We need 400 lids a year for the cable window in a robot's elbow, a cast housing that must keep out dust and splashes to IP54. The window is 96 mm wide and 126 mm high, less 2.2 mm a side at its mouth for the casting's draft, in a flat rim at least 18 mm wide that can be tapped to suit, under a rubber gasket that is squeezed from 2 to 1.6 mm. From the window's centre, the lid carries an M40 conduit elbow 18 mm to the left and 31 mm down, whose 56 mm thick spout points straight down past the lower edge and is tugged by the moving conduit.

This is a flat lid with one large hole, so it is laser-cut from 3 mm 5052 sheet and painted. It needs no tool of its own.

The plate measures 124 x 154 mm, which puts 14 mm of gasket round the window, 2.2 mm back from its mouth. A thin plate bows between its screws and lets the gasket go slack, so eight M4 screws stand at most 75 mm apart: three up each side and one in each short edge.

The lower middle screw can't stand in the centre, because the spout would cover it. It sits 20 mm to the right, 38 mm from the fitting's axis. That leaves 6.5 mm between its head and the spout for a driver. The fitting's hole is 40.5 mm, and a lock nut holds it from inside. The nut is 50 mm across its flats and 57.7 mm across its corners, and the window's mouth ends 27.8 mm left of the fitting's axis, so a corner that points left would strike the casting by 1.1 mm. The nut must be tightened until a flat faces left, which leaves 2.8 mm there and 0.9 mm under its lowest corner.

The part in OpenSCAD (millimetres):

```openscad
// Side plate, seen from outside with y up. The origin lies outside it: the window's centre is at (-94, 245).

$fn = 96;

eps = 0.5;
sheet = 3.04;
clear_m4 = 4.5;
side_x = [-156, -32];
side_z = [168, 322];
side_rim = 14;
side_corner = 6;
fitting_at = [-112, 214];
fitting_thread = 40;
fitting_aside = 38;  // the screw in the side plate's lower edge stands so far from the fitting's axis, where a driver passes the spout

side_mid = [(side_x[0] + side_x[1]) / 2, (side_z[0] + side_z[1]) / 2];
side_screws = [
    for (x = [side_x[0] + 7, side_x[1] - 7], z = [side_z[0] + 7, side_mid[1], side_z[1] - 7]) [x, z],
    // these hold the short edges down on the gasket
    [side_mid[0], side_z[1] - side_rim / 2],
    [fitting_at[0] + fitting_aside, side_z[0] + side_rim / 2]
];

module span(xs, ys, radius) {
    translate([xs[0], ys[0]])
        offset(r = radius)
            offset(delta = -radius)
                square([xs[1] - xs[0], ys[1] - ys[0]]);
}

// Round holes of one diameter through the sheet.
module holes(d, spots) {
    for (p = spots)
        translate([p[0], p[1], -eps])
            cylinder(d = d, h = sheet + 2 * eps);
}

module side_plate() {
    difference() {
        linear_extrude(sheet)
            span(side_x, side_z, side_corner);
        holes(clear_m4, side_screws);
        holes(fitting_thread + 0.5, [fitting_at]);
    }
}

side_plate();
```
